- Closes each end of a table drive: it stops the table in a crash and holds the drip cover's end cap. Four to a machine, 1,200 a year; the rear one is turned round.
- Datum: deck surface, middle of the drive, the cap's inner face (y = 0, inwards positive).
- Deck: M4 threads at x = ±14, y = 5.
- Cover above: underside at z = 22, inner bosses from x = ±39.5.
- Cap: M3 screws at x = ±34.5, z = 6.
- Buffer: 12 mm high with an M4 x 6 stud, at x = 24.5, z = 16.5. The table meets it at y = 22.
- A sensor blade, 1 x 7 mm, comes in at x = -25.5, z = 9 to 16, as far as y = 4 in a crash.
- Crash: 13 kg at 0.5 m/s; the buffer gives 5 mm.

The crash sets the fastening. The energy is 1.6 J, and a buffer that gives 5 mm pushes back with about 650 N (2E/x). That acts 16.5 mm above the deck on a block only 10 mm thick. It levers up the nearer M4 screw with 650 x 16.5/5 x 38.5/28, or about 3 kN, under the 5 kN proof load of an 8.8 screw.

The thickness follows from the buffer: its foot must lie at y = 10. Height is 22 mm, up to the cover's underside, and 76 mm of width leaves 1.5 mm beside the bosses.

The screws go down from above with their heads sunk 9 mm, so 20 mm screws reach the deck. Cap and buffer screw into through threads. An 8.5 mm hole lets the sensor's blade pass.

All this is holes in a rectangle, so I saw 25 x 10 mm flat bar of 6061 to length, mill its width down to 22 mm, which isn't a usual stock size, and drill it. One pattern serves both ends.

CAD program (CadQuery, mm):

```python
"""End block."""

import cadquery as cq

CLEARANCE = {2: 2.4, 3: 3.4, 4: 4.5, 5: 5.5, 6: 6.6, 8: 9}
COUNTERBORE = {3: 6, 4: 7.5, 5: 9.5, 6: 11}
FLAG_HOLE = 8.5
FLAG_BLADE_Z = (-3, 4)
RAILS = {  # width, height, waist, pitch, counterbore; block: width, length, steel length, height, gap, holes along and across, thread
    12: (12, 8, 10, 25, 4.5, 27, 34.7, 21.7, 13, 3, 15, 20, 3.5),
    9: (9, 6.5, 7.4, 20, 3.5, 20, 39.9, 29.9, 10, 2, 16, 15, 3)}
Y_SENSOR_X = -25.5
Y_RAIL_X = 24.5
RAIL_SEAT = 1
Y_CAP_LOW = (34.5, 6)
END_BLOCK, END_BLOCK_SCREW_X, Y_BUFFER_Z = (76, 10, 22), 14, 16.5

Y_BLOCK_Z = RAILS[12][8] - RAIL_SEAT


def make_end_block():
    top = cq.Workplane("XY", origin=(0, END_BLOCK[1] / 2, END_BLOCK[2]))
    front = cq.Workplane("XZ")
    return (
        cq.Workplane("XY")
        .box(*END_BLOCK, centered=(True, False, False))
        .copyWorkplane(top)
        .pushPoints([(-END_BLOCK_SCREW_X, 0), (END_BLOCK_SCREW_X, 0)])
        .cboreHole(CLEARANCE[4], COUNTERBORE[4], 9)
        .copyWorkplane(front)
        .pushPoints([(-Y_CAP_LOW[0], Y_CAP_LOW[1]), Y_CAP_LOW])
        .hole(3)
        .copyWorkplane(front)
        .pushPoints([(Y_RAIL_X, Y_BUFFER_Z)])
        .hole(4)
        .copyWorkplane(front)
        .pushPoints([(Y_SENSOR_X, Y_BLOCK_Z + sum(FLAG_BLADE_Z) / 2)])
        .hole(FLAG_HOLE)
    )


result = make_end_block()
```
